- Supports the 0.5 mm floor sheet of a bar cart's cupboard between its front and rear rails.
- Datum: the rear face of the front rail. The front face of the rear rail is 424 mm behind it. Both rails are mild steel and 15 mm high.
- The sheet lies flush across rails and ribs, and is spot-welded to them from above. It needs a flat about 13 mm wide.
- Ribs stand 140 mm to either side of the floor's middle. The end rails are at 417 mm.
- Load: one rib's share of 450 N spread over the floor, about 150 N.
- Damp from a sweating ice bucket above.
- Two per cart, 4,000 a year.

With 150 N spread over 424 mm, the rib sees 150 x 424 / 8 = 7,950 N·mm. A mild steel tube of 15 x 15 x 0.7 mm, with a section modulus of 177 mm³, carries that at 45 MPa.

The 15 mm height brings its top level with both rails, so the sheet lies flat on all of them. Corner radii of 1 mm leave a 13 mm flat, enough for the spot-welding electrodes to land on.

The rib is a plain length of 424 mm, sawn square at both ends and welded between the rails. The rails close its ends. Nothing is bolted to it, so it has no holes, and the powder coat goes on after welding.

CAD program (OpenSCAD, mm):

```openscad
// Floor rib. The origin is at its middle; x runs rearward, and the end at x = -212 meets the front rail.

$fn = 96;

TUBE = 15;
TUBE_R = 1;                                      // corner radius of stock tube
WALL = 0.7;
SKIN = 0.5;
LID_D = 500;
OVERHANG = 5;
GAP = 5;
BOX_D = LID_D - 2 * OVERHANG;
FRAME_D = BOX_D - 2 * SKIN;
FLOOR_D = FRAME_D - TUBE - GAP;
SILL_W = 30;
length = FLOOR_D - SILL_W - TUBE;
w = TUBE;
h = TUBE;
wall = WALL;

module rounded_rect(size, r) {
    offset(r = r)
        square([size[0] - 2 * r, size[1] - 2 * r], center = true);
}

module bore() {
    rounded_rect([w - 2 * wall, h - 2 * wall], TUBE_R - wall);
}

rotate([90, 0, 90])
    linear_extrude(height = length, center = true)
        difference() {
            rounded_rect([w, h], TUBE_R);
            bore();
        }
```
